A 6 mm polyurethane air tube passes through a 7.4 mm hole in a thin nylon wall on the back of a glove, and this part keeps the tube centred and stops the hole's edge from chafing it. The wall is 1.2 mm thick, and its eye is 10.5 mm across. On the side toward the fingers a steel ring, 10.8 by 8 mm and 0.5 mm thick, has to lie flat against the wall and be kept there by this part. On that side a barb inside the tube begins 6.6 mm from the wall's mid-plane. There is no air pressure on it, only the sideways working of the tube as the hand moves, in warmth and sweat. 100,000 are used each year.

It has to squeeze through a hole smaller than its own ends and then stay put, so it is moulded in soft TPE. A groove 7.4 mm across and 1.2 mm wide fits the wall, leaving 0.7 mm of rubber between hole and tube. The bore is 6 mm, the tube's own size.

The wrist side has a 10 mm lip, 1.4 mm thick, that bears on the eye. The other end must pass the hole, so it is slimmer: 8.4 mm where the ring sits, then an 8.8 mm bead, then a taper for entry. The ring's 8 mm bore grips the 8.4 mm seat and the bead keeps it from sliding off. With the ring on, that end can't pull back through the wall. At 2 mm from the mid-plane it is well short of the barb.

The mould's halves form the groove, and a slide forms the bore.

The part in CadQuery (millimetres):

```python
"""Grommet."""

import cadquery as cq

LEG_T = 1.2
TUBE_D = 6
GROMMET_D = 10
GROMMET_HOLE = 7.4
GROMMET_LIP = 1.4
GROMMET_NOSE_D = 8.4
COLLAR_T = 0.5
COLLAR_BEAD_D = 8.8


def turned(profile):
    """A profile of (radius, height) turned about the Z axis."""
    return cq.Workplane("XZ").polyline(profile).close().revolve(360, (0, 0), (0, 1))


face, bore = LEG_T / 2, TUBE_D / 2
grommet = turned([(bore, -face - GROMMET_LIP), (GROMMET_D / 2 - 0.6, -face - GROMMET_LIP), (GROMMET_D / 2, -face - 0.7), (GROMMET_D / 2, -face), (GROMMET_HOLE / 2, -face),
                  (GROMMET_HOLE / 2, face), (GROMMET_NOSE_D / 2, face), (GROMMET_NOSE_D / 2, face + COLLAR_T), (COLLAR_BEAD_D / 2, face + COLLAR_T),
                  (COLLAR_BEAD_D / 2, face + 0.8), (GROMMET_NOSE_D / 2 - 0.5, face + GROMMET_LIP), (bore, face + GROMMET_LIP)])

result = grommet
```
